A robot joint has a hollow motor behind its strain wave reducer. This part holds the motor, the rear shaft bearing and the brake in line. Depths are measured back from the reducer's flat face.

- Reducer: 110 mm across. Twelve M4 screws on a 102 mm circle, the first at 15°, pass through it and this part into the arm casting. Two M3 screws on the same circle, at 0° and 180°, hold the reducer to this part alone.
- Arm casting: 93 mm bore, its face 5 mm deep.
- Plastic seam ring: 109.96 mm bore, pressed from behind over this part's rim.
- Cover plate: 88 mm across, 3 mm thick, flush with the reducer's face.
- Stator: 85 mm across, core from 9.5 to 22.5 mm deep, windings 5.5 mm longer at each end.
- Ball bearing 25 × 37 × 7, rear face 37.5 mm deep, pushed both ways by the shaft.
- Brake: 71 mm across, against the rear. Three M3 screws on a 63 mm circle from 90°; a 4.5 mm motor lead passes on the same circle at 30°.
- Peak joint torque 204 N m.
- 200 a year.

The motor, bearing and brake share one axis, so the part is a cup turned from 6061-T6 bar. The outside and the bearing seat are cut in one setting, and the stator bore from the other end.

The stator is glued into an 85.05 mm bore against a 1.8 mm shoulder. About 4 mm of wall is left round it inside the 93 mm casting bore. The end wall is 8 mm thick and starts 1.5 mm behind the windings. It takes the bearing's full width plus a 1 mm lip. The lip stops the outer ring one way and the brake's plate stops it the other way, so no retaining ring is needed.

The 5 mm flange is clamped between reducer and casting. Twelve M4 screws at about 4 kN, with a friction of 0.15, hold 12 × 4 × 0.15 × 51 = 367 N m, against 204. The two M3 threads keep the drive together on the bench before it goes into the arm.

The model, in FreeCAD:

```python
"""Motor housing 25."""

import math
import FreeCAD as App
import Part
from FreeCAD import Vector

CLEAR = {2.5: 2.9, 3: 3.4, 4: 4.5, 5: 5.5, 6: 6.6, 8: 9, 10: 11, 12: 13.5}
LEAD_IN = 0.4  # chamfer on seats and spigots
PRESS, SLIDE, BOND = 0.02, 0.03, 0.05  # added to the rim's radius for the seam ring's press fit; pilot clearance and glue gap, both on the diameter
RING_PRESS = 0.01
CASE_FLANGE = 5
FRONT_PLATE = 3


class Drive:
    """One size of joint drive. z runs along the axis toward the output; z = 0 is the seat of the reducer."""

    def __init__(s, od, pcd, n, m, motor, stack, coil, rim, case, bearing, brake_pcd, brake_m, lead):
        s.od, s.pcd, s.n, s.m = od, pcd, n, m
        s.motor, s.stack, s.coil, s.rim = motor, stack, coil, rim
        s.case, s.bearing = case, bearing
        s.brake_pcd, s.brake_m, s.lead = brake_pcd, brake_m, lead
        s.stack_top = -FRONT_PLATE - 1 - s.coil
        s.stack_end = s.stack_top - s.stack
        s.wall_in = s.stack_end - s.coil - 1.5
        s.wall_out = s.wall_in - s.bearing[2] - 1


LARGE = Drive(od=110, pcd=102, n=12, m=4,
              motor=85, stack=13, coil=5.5, rim=2.2, case=93, bearing=(25, 37, 7),
              brake_pcd=63, brake_m=3, lead=5.5)
Z = Vector(0, 0, 1)


def sin(degrees):
    return math.sin(math.radians(degrees))


def cos(degrees):
    return math.cos(math.radians(degrees))


def circle_of(d, count, z, start=0):
    return [Vector(d / 2 * cos(start + k * 360 / count), d / 2 * sin(start + k * 360 / count), z) for k in range(count)]


def bores(points, way, d, depth):
    """Cutters for through holes, a little longer than the wall at both ends."""
    return [Part.makeCylinder(d / 2, depth + 0.02, p - way * 0.01, way) for p in points]


def broken(profile):
    """A profile (r, z[, chamfer]) with its chamfers drawn out."""
    out = []
    for before, here, after in zip(profile[-1:] + profile, profile, profile[1:] + profile[:1]):
        if len(here) == 2:
            out.append(tuple(here))
            continue
        for other in (before, after):
            step = here[2] / math.dist(here[:2], other[:2])
            out.append((here[0] + (other[0] - here[0]) * step, here[1] + (other[1] - here[1]) * step))
    return out


def half_section(profile):
    points = [Vector(r, 0, z) for r, z in broken(profile)]
    return Part.Face(Part.makePolygon(points + points[:1]))


def turned(profile, holes):
    return half_section(profile).revolve(Vector(0, 0, 0), Z, 360).cut(holes)


def reducer_screws(s, z):
    return circle_of(s.pcd, s.n, z, 180 / s.n)


def gear_screws(s, z):
    return circle_of(s.pcd, 2, z)


def brake_screws(s, z):
    return circle_of(s.brake_pcd, 3, z, 90)


def lead_way(s, z):
    return circle_of(s.brake_pcd, 1, z, 30)


def motor_housing_profile(s):
    """The rear bearing is shut in between the shoulder and the brake's plate, and takes the wave generator's thrust both ways."""
    c, seat = LEAD_IN, (s.bearing[1] - RING_PRESS) / 2
    return [(seat, s.wall_out, c), (s.case / 2 - SLIDE / 2, s.wall_out, 1), (s.case / 2 - SLIDE / 2, -CASE_FLANGE), (s.od / 2 + PRESS, -CASE_FLANGE, c), (s.od / 2 + PRESS, 0, c),
            (s.motor / 2 + 1.5, 0, c), (s.motor / 2 + 1.5, -FRONT_PLATE), (s.motor / 2 + BOND / 2, -FRONT_PLATE, c), (s.motor / 2 + BOND / 2, s.stack_end), (s.motor / 2 - s.rim + 0.4, s.stack_end),
            (s.motor / 2 - s.rim + 0.4, s.wall_in), (seat - 2, s.wall_in), (seat - 2, s.wall_in - 1), (seat, s.wall_in - 1)]


def motor_housing_holes(s):
    wall = s.wall_in - s.wall_out
    return (bores(reducer_screws(s, 0), -Z, CLEAR[s.m] + 0.1, CASE_FLANGE) + bores(brake_screws(s, s.wall_out), Z, s.brake_m, wall)
            + bores(lead_way(s, s.wall_out), Z, s.lead, wall) + bores(gear_screws(s, 0), -Z, 3, CASE_FLANGE))


def make_motor_housing(s):
    return turned(motor_housing_profile(s), motor_housing_holes(s))


result = make_motor_housing(LARGE)
Part.show(result)
```
